A cable entry in a motor's cover is closed by a flat plate of 96 x 42 mm, which is split along its long middle line, and this seal goes under it against dust and splash water. Taking the plate's centre as datum, the opening is 64 x 28 mm with 6 mm corners and must stay free for plugs to pass and for the plate's cable clamp, 62 x 25 mm, which then reaches through it, and two M4 screws at (40, 8) and (-40, -8) pull the plate onto round pads, 9 mm across and 1.3 mm high, that stand on the cover's painted, as-cast floor. The yearly need is 3,000.

The pads fix the gap at 1.3 mm, so the seal must fill it at low force. The plate is only held at two points and is split, and a hard gasket would bend it. Closed-cell EPDM foam 2 mm thick, which soaks up no water, is squeezed by 0.7 mm, or 35 %, and follows the rough floor and the step at the split.

Outline and window repeat those of the plate and the opening. That leaves a band 7 mm wide along the sides and 16 mm at the ends. Holes of 9.4 mm clear the pads, so that no foam is caught under the metal stop. They lie midway between window and rim, with 3.3 mm of foam left toward the window and toward the rim. A steel-rule die cuts all of it at once.

The model, in CadQuery:

```python
"""Gland gasket. Lies under the split plate; the cables' plugs pass its window"""

import math
import cadquery as cq

QUARTERS = (0, 90, 180, 270)
GLAND_PLATE = (96, 42, 2.5)
GLAND_WINDOW = (64, 28)
GLAND_R = 6
GLAND_SCREW_AT = (40, 8)
FOAM_T = 2
GLAND_PAD_D = 9


def turned(point, angle):
    """The point turned about the axis."""
    c, s = math.cos(math.radians(angle)), math.sin(math.radians(angle))
    return (point[0] * c - point[1] * s, point[0] * s + point[1] * c)


def pinwheel(point, angles=QUARTERS):
    return [turned(point, a) for a in angles]


GLAND_HALVES = (0, 180)

window = cq.Workplane("XY").rect(*GLAND_WINDOW).extrude(FOAM_T).edges("|Z").fillet(GLAND_R)

result = (
    cq.Workplane("XY")
    .rect(*GLAND_PLATE[:2])
    .extrude(FOAM_T)
    .edges("|Z")
    .fillet(GLAND_R)
    .cut(window)
    .faces(">Z")
    .workplane(origin=(0, 0, 0))
    .pushPoints(pinwheel(GLAND_SCREW_AT, GLAND_HALVES))
    .hole(GLAND_PAD_D + 0.4)
)
```
